A survey drone carries its instruments on a plate that hangs under the belly on soft mounts. The instruments' carrier is changed by hand. Datum: the body's centre, y to the nose.

- Four rubber mounts above, M3 screws at (±30, ±30), 5.2 N/mm together.
- Carrier below: two M4 thumb screws at (0, -82) and (0, 97), which need threads in the plate; two 6 mm pegs at (17, -84) and (17, 99), so that it fits one way only.
- Electrical contacts, 6 x 12 mm, pass through at (-17, -68) and (-17, 83).
- Safety cords with 3 mm sleeves at (-29, -44) and (29, 44).
- Payload 2 kg, centred near y = 0. A landing at 0.5 m/s stretches the mounts 13.6 mm.
- The lower the mass, the better; 25 a year.

The landing sets the load: 5.2 x 13.6 = 71 N. The front thumb screw takes 71 x 82 / 179 = 32.5 N, and it sits 67 mm beyond the front mounts, so the plate bends there with about 2,200 N mm.

I laser-cut it from 6061-T6 sheet. The plate is 74 mm wide at the mounts, with a 42 mm window between them. Less the two screw holes, 25 mm of metal remain. At 2 mm thickness that gives about 130 MPa, half of what the alloy stands before it yields. At 1.5 mm it would be 230 MPa, too close.

The outline tapers to 50 mm at the ends, where the moment fades, and two smaller windows save more weight. The thumb screws get clinched M4 nuts, since 2 mm of aluminium wouldn't last as a thread. The peg holes are 6.4 mm, easy to find by hand. Both lie on one side, so a carrier turned end for end stands on its pegs.

The part in build123d (millimetres):

```python
"""Payload plate."""

import math
from build123d import *

GLUE = 0.4
DAMPERS = [(x, y) for x in (-30, 30) for y in (-30, 30)]
TETHERS = [(-29, -44), (29, 44)]
TETHER_HOLE = 3.4
PAYLOAD_T = 2
THUMB_Y = (-82, 97)
LINK = (6, 12)
PEG_D = 6
LINKS = {"mapping": (-17, -68), "thermal": (-17, 83)}
PEGS = [(17, -84), (17, 99)]
M3_CLEAR = 3.4
CLINCH_M4 = 5.4


def bend(before, corner, after, radius):
    """Where an arc of that radius leaves and rejoins the two sides of a corner, and its middle."""
    back, on = (before - corner).normalized(), (after - corner).normalized()
    half = math.radians(back.get_angle(on)) / 2
    reach = radius / math.tan(half)
    return corner + back * reach, corner + (back + on).normalized() * (radius / math.sin(half) - radius), corner + on * reach


def outline(corners, z=0):
    """A face through corners (x, y, radius), anticlockwise, at height z."""
    points = [Vector(x, y, z) for x, y, _ in corners]
    turns = [bend(points[k - 1], p, points[(k + 1) % len(points)], corners[k][2]) if corners[k][2] else (p, p, p) for k, p in enumerate(points)]
    edges = []
    for turn, following, corner in zip(turns, turns[1:] + turns[:1], corners):
        if corner[2]:
            edges.append(Edge.make_three_point_arc(*turn))
        edges.append(Edge.make_line(turn[2], following[0]))
    return Face(Wire(edges))


def both_sides(right):
    return [*right, *((-x, y, r) for x, y, r in right[::-1])]


corners = ((25, THUMB_Y[0] - 9, 6), (37, -36, 8), (37, 36, 8), (25, THUMB_Y[1] + 9, 6))
with BuildPart() as plate:
    with BuildSketch():
        add(outline(both_sides(corners)))
        for x, y, width, length in ((0, 7, 42, 106), (2, -63, 22, 20), (2, 78, 22, 22)):
            with Locations((x, y)):
                RectangleRounded(width, length, 8, mode=Mode.SUBTRACT)
        with Locations(TETHERS):
            Circle(TETHER_HOLE / 2, mode=Mode.SUBTRACT)
        with Locations(DAMPERS):
            Circle(M3_CLEAR / 2, mode=Mode.SUBTRACT)
        with Locations(*LINKS.values()):
            RectangleRounded(LINK[0] + 1, LINK[1] + 1, 0.6, mode=Mode.SUBTRACT)
        with Locations(PEGS):
            Circle((PEG_D + GLUE) / 2, mode=Mode.SUBTRACT)
        with Locations([(0, y) for y in THUMB_Y]):
            Circle(CLINCH_M4 / 2, mode=Mode.SUBTRACT)
    extrude(amount=PAYLOAD_T)

result = plate.part
```
